Four of these pawls lock a bicycle's cassette to its wheel when the rider pedals, and fold away when the rider coasts. Datum: the pivot, 10.8 mm from the hub's axis.

- The pivot is a round seat of 3.2 mm diameter in a pocket 9.3 mm long.
- The tooth's driving face stands 5.8 mm ahead of the pivot and leans 2.5° away from it going outward. Crests are at radius 12.7 from the hub's axis, roots at 13.7.
- To coast, the pawl swings 13° inward from its driving position and must then clear the crests. The pocket's floor then lies 0.75 mm below the pivot, parallel to the pawl.
- A ring spring of 0.8 mm wire, inner radius 11.4, presses inward at mid-width. It has to lift the tip.
- Peak torque 50 N·m per pawl, a third more if one idles.
- 200,000 a year.

50 N·m at an arm of 10.7 mm is 4.7 kN, so the pawl is a short strut between tooth and seat. At 200,000 a year, metal injection moulding gives this small shape whole. The steel is 42CrMo4, hardened to 52 HRC.

The heel is a 3 mm round, 9 mm wide, and the strut tapers to 1.5 mm at the tip. The tip face leans 0.25 mm across its height, so the load draws the pawl into the tooth. Folded, its corner lies at radius 12.5, under the crests.

The spring runs in a slot 1.2 mm wide. Its floor slopes down 17° toward the tip, so the ring touches only the tail, 1.4 mm behind the pivot, and its inward push lifts the tip. The slot runs out through the front and forks the tip, leaving 7.8 mm of width. With 0.99 mm of the face on the tooth that is 605 MPa, or about 810 MPa with one pawl idle.

The part in CadQuery (millimetres):

```python
"""Pawl."""

from math import cos, radians, sin
import cadquery as cq

PAWL_L = 6
PAWL_T = 1.5
PAWL_W = 9
HEEL_D = 3
TIP_HOOK = 0.25  # the tip's face leans, so that the load draws it into the tooth
PAWL_TIP = [(PAWL_L - TIP_HOOK, -PAWL_T / 2), (PAWL_L, PAWL_T / 2)]
TAIL_ANGLE, SLOT_SLOPE, SLOT_W = 153, -17, 1.2


def polar(radius, angle):
    return radius * cos(radians(angle)), radius * sin(radians(angle))


heel = cq.Workplane("XY").circle(HEEL_D / 2).extrude(PAWL_W / 2, both=True)
pawl = (
    cq.Workplane("XY")
    .polyline([(0, -PAWL_T / 2), *PAWL_TIP, (0, HEEL_D / 2)])
    .close()
    .extrude(PAWL_W / 2, both=True)
    .union(heel)
)

# the slot's floor slopes, so the spring bears behind the pivot and lifts the tip
slot = (
    cq.Workplane("XY")
    .box(3 * PAWL_L, PAWL_L, SLOT_W, centered=(True, False, True))
    .rotate((0, 0, 0), (0, 0, 1), SLOT_SLOPE)
    .translate((*polar(HEEL_D / 2, TAIL_ANGLE), 0))
)

result = pawl.cut(slot)
```
